Our toy robot's right shin is closed by a shell on the side facing the left leg. That shell is your part. Zero is the shin's seam, w inward; (y, z) run aft and up from the floor.

The outer shell brings three 5 mm screw posts, 2.4 mm past the seam, at (-10.3, 46.7), (-4.3, 82) and (20, 46.7), and a 3.4 mm pin that reaches w = 3.9 at (-14.4, 79). The posts take 2.3 x 8 mm tapping screws with 4.4 mm heads. Two moving links, 2.4 mm thick, lie centred on the seam and pass close to the posts.

At the knee, (-3, 91.3), the thigh's face is at w = 8; at the ankle, (15.5, 31), the foot's is at w = 14.2. Both have 6.25 mm holes, and turn ±9.4° and ±2.6°. The foot's neck rises inside the shin's front to z = 37.2, from y = -18.3 to 6 and up to w = 8.6. A motor housing rises inside to about z = 69 at up to w = 11.5, and to z = 77 within w = 8. A 4.8 mm spring presses at (-12.2, 56.5), forward and down at 40°, with up to 5 N.

This side is out of sight. Plan for 200,000 a year.

Since this side is hidden, the screws go in here. Three 7.6 mm tubes hold the heads in deep wells and centre the outer shell's posts. They stop 1.4 mm short of the seam, because the links take 1.2 mm of it and swing past. That leaves 0.2 mm.

The pin's far end sits in a bore of about 3.6 mm, narrowing to 3.5 mm at its bottom, in a boss that also stops at 1.4 mm. The link is thus held between two bosses. The pin's end has tapered to about 3.35 mm where the bore is about 3.64 mm. That is about 0.3 mm of play, so the outer shell carries its load.

Knee and ankle each get a moulded peg, 5.95 mm at its tip, standing about 2.8 mm into the thigh and the foot. The ears round them leave 0.3 and 0.25 mm at the faces. Closing the shell traps both joints, with no further fixings.

The spring's shelf runs from the seam to the wall at right angles to the 40° push, with a small lip under the coil.

It is injection-moulded ABS, 1.8 mm thick and 1.5 mm at the instep, open below for the motor housing and the foot's neck, and all features draw straight off the seam.

CAD program (CadQuery, mm):

```python
"""Right shin inner, drawn on its seam: X is the brief's y (aft), Y its z (up) and Z its w (inward)."""

import math
import cadquery as cq

WALL, THIN = 1.8, 1.5  # large and small shells
DRAFT, PIN_DRAFT, SEAM_DRAFT = 1.0, 0.5, 2.5
CLEAR_D = 2.6
BOSS_D, WELL_D, TUBE_D, WELL_FLOOR, REGISTER = 5.0, 5.0, 7.6, 2.0, 1.0
RIB = 1.1
LEAD_IN = 0.4
KNEE = (-3, 91.3)
ANKLE = (15.5, 31)
THIGH_LINK = ((-7.2, 138), (-14.4, 79))  # the rod in the pelvis, and the pin on the shin
LINK_PIN = 3.4
LINK_ROOM = 1.4
PIVOT_D = 6
SPRING_AT = (-12.2, 56.5)
SPRING_LEAN = 40
SPRING_D = 4.8
TONGUE, TONGUE_W = [(-16.5, 96), (-16.5, 84.6), (-11, 84.6), (-8.5, 86.7), (0, 86.7), (2, 84.3), (9.4, 84.3), (9.4, 96)], 8
SHIN = [(34.8, -13.6, 22, 18, 15.5, 0.72), (38, -14.8, 24, 19.8, 17.2, 0.72), (46, -15.6, 25.5, 20.5, 17.9, 0.7), (56, -16.4, 24.6, 20.2, 17.9, 0.7), (68, -17.8, 21.8, 18.7, 17.2, 0.74),
        (78, -19.4, 15.5, 16.8, 16.5, 0.79), (86.4, -21, 13.4, 15.6, 15.8, 0.82)]
KNEE_EAR_D, KNEE_EAR_W = 19, 17.4
ANKLE_EAR_D, ANKLE_EAR_W, ANKLE_HUB_W = 20, 21, 14.2
SHIN_SCREWS, SHIN_REACH = [(-10.3, 46.7), (-4.3, 82), (20, 46.7)], LINK_ROOM + REGISTER  # their tubes end beside the links
SHIN_BEVEL = 1.4
INSTEP = [(36, -20.4, 6, 10.6, 0.6), (38, -20.1, 6, 10.3, 0.6), (40.5, -19.2, 5, 9.2, 0.6), (43, -17.6, 3, 7, 0.6), (45.2, -14.6, 0, 3.2, 0.6)]


def turned(point, about, angle):
    a, du, dv = math.radians(angle), point[0] - about[0], point[1] - about[1]
    return about[0] + du * math.cos(a) - dv * math.sin(a), about[1] + du * math.sin(a) + dv * math.cos(a)


def rectangle(u0, u1, v0, v1):
    return [(u0, v0), (u1, v0), (u1, v1), (u0, v1)]


def lean(depth, draft=DRAFT):
    return depth * math.tan(math.radians(draft))


def outline(corners, w, grow=0.0):
    """A polygon of (u, v) at height w, moved outward by grow."""
    points = [cq.Vector(u, v, 0) for u, v in corners]
    hand = math.copysign(1, sum(a.cross(b).z for a, b in zip(points, points[1:] + points[:1])))
    moved = []
    for k, point in enumerate(points):
        before, after = (point - points[k - 1]).normalized(), (points[(k + 1) % len(points)] - point).normalized()
        bend = math.atan2(before.cross(after).z, before.dot(after))
        out = (before - after).normalized() * math.copysign(1, bend)
        moved.append(point + out * (hand * grow / math.cos(bend / 2)) + cq.Vector(0, 0, w))
    return cq.Wire.makePolygon(moved, close=True)


def prism(corners, w0, w1, draft=DRAFT):
    """The outline at w0, narrowing toward w1 by the draft; a negative draft widens it."""
    taper = lean(abs(w1 - w0), draft)
    return cq.Workplane(obj=cq.Solid.makeLoft([outline(corners, w0), outline(corners, w1, -taper)], True))


def spun(profile, at=(0, 0)):
    """A profile of (radius, w) turned about the pull."""
    return cq.Workplane("XZ").polyline(profile).close().revolve(360, (0, 0, 0), (0, 1, 0)).translate((at[0], at[1], 0))


def post(at, d, w0, w1, draft=PIN_DRAFT, edge=0.0):
    """A round boss, pin or hole of diameter d at w0, narrowing toward w1, where its edge may be broken."""
    r1, way = d / 2 - lean(abs(w1 - w0), draft), math.copysign(1, w1 - w0)
    return spun([(0, w0), (d / 2, w0), *([(r1, w1 - way * edge), (r1 - edge, w1)] if edge else [(r1, w1)]), (0, w1)], at)


def funnel(at, d, w0, w1, edge=LEAD_IN, draft=PIN_DRAFT):
    """A hole with a lead-in at its mouth w0, narrowing to diameter d at w1."""
    r, way = d / 2 + lean(abs(w1 - w0), draft), math.copysign(1, w1 - w0)
    return spun([(0, w0 - way * 0.1), (r + edge + 0.1, w0 - way * 0.1), (r, w0 + way * edge), (d / 2, w1), (0, w1)], at)


def evenly(rows, count):
    """Rows at even steps, on curves that pass through the given ones and never overshoot them."""
    steps = [math.hypot(b[0] - a[0], max(abs(q - p) for p, q in zip(a[1:4], b[1:4]))) for a, b in zip(rows, rows[1:])]
    rates = [[(q - p) / h for p, q in zip(a, b)] for a, b, h in zip(rows, rows[1:], steps)]
    slopes = [rates[0], *([2 * p * q / (p + q) if p * q > 0 else 0 for p, q in zip(a, b)] for a, b in zip(rates, rates[1:])), rates[-1]]
    out = []
    for i in range(count):
        s, k = i * sum(steps) / (count - 1), 0
        while k < len(steps) - 1 and s > steps[k]:
            s, k = s - steps[k], k + 1
        t, h = s / steps[k], steps[k]
        out.append([(1 + 2 * t) * (1 - t) ** 2 * a + t * (1 - t) ** 2 * h * p + t * t * (3 - 2 * t) * b + t * t * (t - 1) * h * q for a, b, p, q in zip(rows[k], rows[k + 1], slopes[k], slopes[k + 1])])
    return out


def arch(poles):
    """Two cubic arcs that meet smoothly at the crown, as one edge."""
    p0, p1, p2, p3, p4, p5 = [cq.Vector(*pole) for pole in poles]
    crown = (p2 + p3) * 0.5
    return cq.Edge.makeSpline([p0, crown, p5], tangents=[(p1 - p0) * 3, (p3 - p2) * 1.5, (p5 - p4) * 3], parameters=[0, 1, 2], scale=False)


def skin(rows, grow=0.0, open_ends=(False, False), base=0.0):
    """Half of a smooth body over the seam, lofted through rows of (station, from, to, depth, fullness) and moved out by grow.
    Its sides and ends lean in by the seam's draft. An open end runs 1 past the body's, for the room inside a shell."""
    rows, wires, slant = evenly(rows, min(2 * len(rows) + 2, 24)), [], math.tan(math.radians(SEAM_DRAFT))
    first, last = rows[0][0], rows[-1][0]
    for k, (s, a0, a1, depth, full) in enumerate(rows):
        near, far = rows[max(k - 1, 0)], rows[min(k + 1, len(rows) - 1)]
        slopes = [(far[i] - near[i]) / (far[0] - near[0]) for i in (1, 2, 3)]
        fades = [max(0, 1 - abs(s - end) / min(12, (last - first) / 2)) ** 2 for end in (first, last)]
        shift = (-1 if open_ends[0] else -grow) * fades[0] + (1 if open_ends[1] else grow) * fades[1]
        g0, g1, gw = (grow * min(math.hypot(1, m), 1.5) + way * m * shift * (abs(m) < 1 or (1 / abs(m)) ** 2) for m, way in zip(slopes, (-1, 1, 1))) if grow else (0, 0, 0)
        middle = (a0 + a1) / 2
        a0, a1, depth = min(a0 - g0, middle - 0.3 * (middle - a0)), max(a1 + g1, middle + 0.3 * (a1 - middle)), max(depth + gw, 0.3 * depth)
        shear, rise = slant * (1 - 2 * (s - first) / (last - first)), base + full * (depth - base)
        inset = min(slant * rise, 0.4 * (1 - full) * min(a1 - middle, middle - a0) + 0.05)
        poles = [(a0, base), (a0 + inset, rise), (middle + full * (a0 - middle), depth), (middle + full * (a1 - middle), depth), (a1 - inset, rise), (a1, base)]
        poles = [(a, s + shift + shear * w, w) for a, w in poles]
        wires.append(cq.Wire.assembleEdges([arch(poles), cq.Edge.makeLine(cq.Vector(*poles[-1]), cq.Vector(*poles[0]))]))
    return cq.Workplane(obj=cq.Solid.makeLoft(wires))


def room(rows, wall=WALL, **options):
    return skin(rows, -wall, base=-0.5, **options)


def height(body, at):
    """How far the solid's top lies over the seam at a point."""
    line = cq.Edge.makeLine(cq.Vector(*at, 0), cq.Vector(*at, 50))
    return max(vertex.Z for vertex in line.intersect(body.val()).Vertices())


def boss(at, d, start):
    return post(at, d, start, 36, -PIN_DRAFT)


def web(at, angle, length=9, start=0.6, wide=RIB):
    """A rib that ties a boss to the wall beside it."""
    return prism([turned((at[0] + u, at[1] + v), at, angle) for u, v in rectangle(0, length, -wide / 2, wide / 2)], start, 36, draft=-PIN_DRAFT)


def well(at, reach=REGISTER):
    return post(at, WELL_D, reach + WELL_FLOOR, 45, -PIN_DRAFT)


def socket(at, reach=REGISTER):
    """The register and the screw's hole at the end of a tube."""
    r, top = BOSS_D / 2 + 0.08, reach + WELL_FLOOR + 0.5
    return spun([(0, reach - 3.5), (r + lean(3.5), reach - 3.5), (r, reach), (CLEAR_D / 2 + lean(2.5), reach), (CLEAR_D / 2, top), (0, top)], at)


def ear_dish(at, d, w):
    """The ring that is sunk in the face of a joint's boss."""
    return spun([(0.2 * d, w + 1), (0.2 * d, w - 0.15), (0.22 * d, w - 0.6), (0.28 * d, w - 0.6), (0.31 * d, w + 0.01), (0.31 * d, w + 1)], at)


def link_seat(at):
    return boss(at, LINK_PIN + 2.4, LINK_ROOM)


def link_bore(at, depth):
    return funnel(at, LINK_PIN + 0.1, LINK_ROOM, depth)


rows, top, bottom = [(v, u0, u1, inner, full) for v, u0, u1, _, inner, full in SHIN], SHIN[-1][0], SHIN[0][0]
inside, hub_w = room(rows, open_ends=(True, False)), ANKLE_HUB_W + 0.25
pin, front, nest = THIGH_LINK[1], SHIN[-1][1], SPRING_D / 2 + 0.6

# what the cavity gives
form = (
    skin(rows)
    .union(skin(INSTEP))
    .cut(prism([(front - 3, top - SHIN_BEVEL - 3), (front + SHIN_BEVEL + 1, top + 1), (front - 3, top + 1)], -0.5, 14, draft=-5))
    .union(post(KNEE, KNEE_EAR_D + 0.3, 0, KNEE_EAR_W, DRAFT, 1.2))
    .union(post(ANKLE, ANKLE_EAR_D + 1.1, 0, ANKLE_EAR_W, 1.7, 1.2))
    .cut(ear_dish(KNEE, KNEE_EAR_D, KNEE_EAR_W))
    .cut(ear_dish(ANKLE, ANKLE_EAR_D, ANKLE_EAR_W))
)
for at in SHIN_SCREWS:
    form = form.cut(well(at, SHIN_REACH))

# what the core takes out of it
shelf = (
    prism([(-1.4, 9), (-1.4, -nest - RIB), (1.6, -nest - RIB), (1.6, -nest), (0, -nest), (0, 9)], 0, 25, draft=-PIN_DRAFT)
    .rotate((0, 0, 0), (0, 0, 1), SPRING_LEAN)
    .translate((*SPRING_AT, 0))
)
hollow = (
    inside
    .union(post(KNEE, KNEE_EAR_D - 2.2, -0.5, KNEE_EAR_W - WALL, 2))
    .union(prism(rectangle(KNEE[0] - 6.6, KNEE[0] + 6.6, top - 4, top + 2), -0.5, SHIN[-1][3] - WALL - 0.2))
    .union(post(ANKLE, ANKLE_EAR_D - 2, -0.5, ANKLE_EAR_W - WALL, 2))
    .union(prism(rectangle(TONGUE[0][0] - 1.9, TONGUE[-1][0] + 1.9, top - 3, top + 20), -0.5, TONGUE_W + 0.3))
    .union(prism(rectangle(0, 32, bottom - 20, bottom + 0.6), -0.5, hub_w))
    .union(prism(rectangle(-16, 2, bottom - 20, bottom + 1), -0.5, INSTEP[0][3] + 1))
    .union(room(INSTEP, THIN, open_ends=(True, False)))
    .cut(post(KNEE, PIVOT_D - 0.05, TONGUE_W - WALL - 1, 30, -DRAFT))
    .cut(post(ANKLE, PIVOT_D - 0.05, hub_w - WALL - 1.2, 30, -DRAFT))
    .cut(link_seat(pin))
    .union(post(KNEE, PIVOT_D - 2.4, 0, KNEE_EAR_W - WALL, DRAFT))
    .union(post(ANKLE, PIVOT_D - 2.3, 0, ANKLE_EAR_W - WALL, DRAFT))
    .cut(shelf)  # the spring's shelf
)
for at in SHIN_SCREWS:
    hollow = hollow.cut(boss(at, TUBE_D, LINK_ROOM))
for at, angle in zip([*SHIN_SCREWS[::2], pin], (180, 0, 190)):
    hollow = hollow.cut(web(at, angle, start=LINK_ROOM + 0.1))
for at in SHIN_SCREWS:
    hollow = hollow.union(socket(at, SHIN_REACH))
hollow = hollow.union(link_bore(pin, height(inside, pin) - 1))

result = form.cut(hollow)
```
